When a cable is earthed, a pair of sprung blades closes over a fixed live-side contact in each phase. That contact is the part wanted.

- Datum: an M10 bolt into an insulator whose metal seat is 17 mm across. The contact lies on this seat.
- The same bolt clamps a copper terminal, 40 mm wide, on its front. The terminal turns away forward, its underside 35 mm below the bolt.
- The blades turn about an axis 68 mm below the bolt and 152 mm behind the contact's back, and rise from below. Closed, their upper edges are 17.5 mm above that axis.
- Their pads stand about 24.5 mm apart, may be 5 mm out of line, and must be spread to 26 mm. Each then presses with 410 N.
- Three poles together may need 75 N m at the blades' shaft, with greased pads.
- 20 kA for 1 s.
- 1200 a year.

Fault current must pass from the pads into the terminal, so the tongue is copper, cut from 6 mm sheet and silvered. Its 26 mm width gives 20 000 / (26 x 6) = 128 A/mm² for 1 s.

The edges do the guiding. The tip is only 10 mm wide, so it enters between pads that are 5 mm out of line. It widens quickly to 24.4 mm, then over 24 mm of length to 26 mm, a ramp of about 2 degrees.

That slow ramp keeps the effort down. With friction of 0.15, three poles need 3 x 2 x 410 x (0.15 + 0.033) x 0.155 = 70 N m. A ramp of 10 degrees would need about 124 N m.

The full width begins 1 mm above the blades' axis, so the upper half of each closed pad rests on a parallel edge. Around the 11 mm bolt hole the tongue is 30 mm wide.

CAD program (build123d, mm):

```python
"""Line tongue."""

from build123d import *

T = 2  # default depth of a hole
CLEAR = {4: 4.5, 5: 5.5, 6: 6.6, 8: 9, 10: 11, 12: 13}
LINE_EARTH_Z = -68
HINGE_END = 15
CONTACT_W = 30
TONGUE_T = 6
TONGUE_W, TONGUE_TIP, TONGUE_KNEE, TONGUE_FLAT = 26, (10, -38), (24.4, -23), 1  # widths, and places from the earthing shaft
CUT = Mode.SUBTRACT


def at_y(y):
    """Sketch plane for (x, z)."""
    return Plane.XZ.offset(-y)


def onward(plane):
    """Features run from their plane along the positive axis."""
    return Vector(*map(abs, plane.z_dir))


def outline(plane, corners):
    """A closed outline through corners (u, v), or (u, v, radius) where they are rounded; a negative radius is a chamfer."""
    with BuildSketch(plane) as sketch:
        Polygon(*[c[:2] for c in corners], align=None)
        for corner in corners:
            if len(corner) == 3:
                (fillet if corner[2] > 0 else chamfer)(sketch.vertices().sort_by_distance((*corner[:2], 0))[0], abs(corner[2]))
    return sketch.sketch


def prism(plane, corners, length, mode=Mode.ADD):
    extrude(outline(plane, corners), length, dir=onward(plane), mode=mode)


def rounds(plane, spots, d, length, mode=Mode.ADD):
    with BuildSketch(plane) as sketch:
        with Locations(*spots):
            Circle(d / 2)
    extrude(sketch.sketch, length, dir=onward(plane), mode=mode)


def holes(plane, spots, d, depth=T):
    rounds(plane, spots, d, depth, CUT)


MIDDLE = [(0, 0)]
earth_z = LINE_EARTH_Z

edge = [*[(wide / 2, earth_z + z) for wide, z in (TONGUE_TIP, TONGUE_KNEE, (TONGUE_W, TONGUE_FLAT))], (TONGUE_W / 2, -30), (CONTACT_W / 2, -20), (CONTACT_W / 2, HINGE_END)]
with BuildPart() as tongue:
    prism(at_y(0), edge + [(-x, z) for x, z in reversed(edge)], TONGUE_T)
    holes(at_y(0), MIDDLE, CLEAR[10], TONGUE_T)

result = tongue.part
```
